A robot turns on a 25.01 mm spindle in two ball bearings, 25 × 37 × 7 mm, whose facing sides are 13 mm apart. The outer rings are held apart by a sleeve of 34 mm bore. We now need the part that does the same for the inner rings, which are 28.8 mm across at their faces.

Bearings, sleeve and this part go into the housing first. The spindle is pressed through afterwards, from below, and nobody can reach in to line things up. Its end has a taper 0.6 mm deep on the radius. Four M3 screws then clamp the inner rings together. Neither pressing nor clamping may load the balls. In use the sleeve turns round this part, and they must not rub. Volume is 2,000 a year.

Clamping stays off the balls only if both spacers are equally long, so this one is faced to 13 mm and matched to the outer sleeve within 0.01 mm. It is turned from thick 6061 tube: bore and outside in one chucking, the second face in another.

Pressing is another matter. As the spindle comes up, this part backs the lower inner ring and passes the force on to the upper one. That ring must be backed from above by a tube that bears on it alone and lets the spindle's end through. Without the tube, the force goes through the upper bearing's balls into the housing.

The body is 28 mm across, inside the 28.8 mm of the inner rings, so it can't touch the seals or the outer rings. The bore is 25.1 mm, a free fit on the spindle.

Loose in the housing, such a ring could drop 3 mm off centre and block the spindle. A collar in the middle, 33.6 mm across and 3 mm wide, keeps it within 0.2 mm of centre in the sleeve, and the spindle's 0.6 mm taper picks it up from there. Once the spindle is through, the collar runs clear of the sleeve.

The part in CadQuery (millimetres):

```python
"""Inner spacer. Between the inner rings. Its collar centres it in the outer spacer until the spindle comes through."""

import cadquery as cq

TURN_BEARINGS_Z = (24, 44)
TURN_BEARING_W = 7
INNER_SPACER_BORE, RING_SHOULDER_D, SPACER_COLLAR = 25.1, 28, (33.6, 3)

SPACER_Z = (TURN_BEARINGS_Z[0] + TURN_BEARING_W, TURN_BEARINGS_Z[1])
COLLAR_Z = (sum(SPACER_Z) - SPACER_COLLAR[1]) / 2

collar = cq.Workplane("XY", origin=(0, 0, COLLAR_Z)).circle(SPACER_COLLAR[0] / 2).extrude(SPACER_COLLAR[1])

spacer = (
    cq.Workplane("XY", origin=(0, 0, SPACER_Z[0]))
    .circle(RING_SHOULDER_D / 2)
    .extrude(SPACER_Z[1] - SPACER_Z[0])
    .union(collar)
    .faces(">Z")
    .workplane()
    .hole(INNER_SPACER_BORE)
    .faces(">Z")
    .edges()
    .chamfer(0.2)
)

result = spacer
```
